- Seals one steel face of an oil valve against a flat pipe flange. Each valve has two, so 8,000 a year.
- Groove in the valve's face: inner diameter 92 mm, outer 115 mm, depth 6 mm from the face to the floor.
- The flange is flat across the groove, and is pulled up until steel meets steel.
- Holds 10 bar from inside, and full vacuum while the transformer is filled.
- Mineral oil, -20 to 100 °C, for 30 years without retightening.
- The valve is packed, carried and hung upright with the ring in place; it must not drop out.

The groove's depth is fixed and the flange always closes fully, so the ring's height alone sets the squeeze. I make the sealing bead 7.8 mm high. It stands 1.8 mm proud and is squeezed 23%.

A round cord of that height would wander in a groove 11.5 mm wide. So the bead is an oval, 6 mm wide, with a lower rib on each side, 3 mm wide and 4.6 mm high. The ribs fill the groove's width and keep the bead in the middle.

The whole section is about 58 mm², against 69 mm² of groove. Rubber hardly compresses in volume, so that spare room lets the flange close.

The ring is moulded with a 90.8 mm bore and stretched by 1.3% onto the groove's inner wall, which holds it there without glue. Nitrile stands the oil. It is compression moulded, with the flash on the ribs' edges, away from the bead.

The part in build123d (millimetres):

```python
"""Face ring."""

from build123d import *

RING_IN, RING_W = 90.8, 11.5  # as moulded; it is stretched onto the groove's inner wall
BEAD_W, BEAD_H = 6, 7.8  # squeezed 23% when the flange meets the steel face
RIB_W, RIB_H = 3, 4.6
VALLEY_R = 0.5

with BuildPart() as ring:
    with BuildSketch(Plane.XZ) as section:
        with Locations(((RING_IN + RING_W) / 2, 0)):
            Ellipse(BEAD_W / 2, BEAD_H / 2)
            with GridLocations(RING_W - RIB_W, 0, 2, 1):
                Ellipse(RIB_W / 2, RIB_H / 2)
        fillet([v for v in section.vertices() if abs(v.Y) > VALLEY_R], VALLEY_R)
    revolve(axis=Axis.Z)

result = ring.part
```
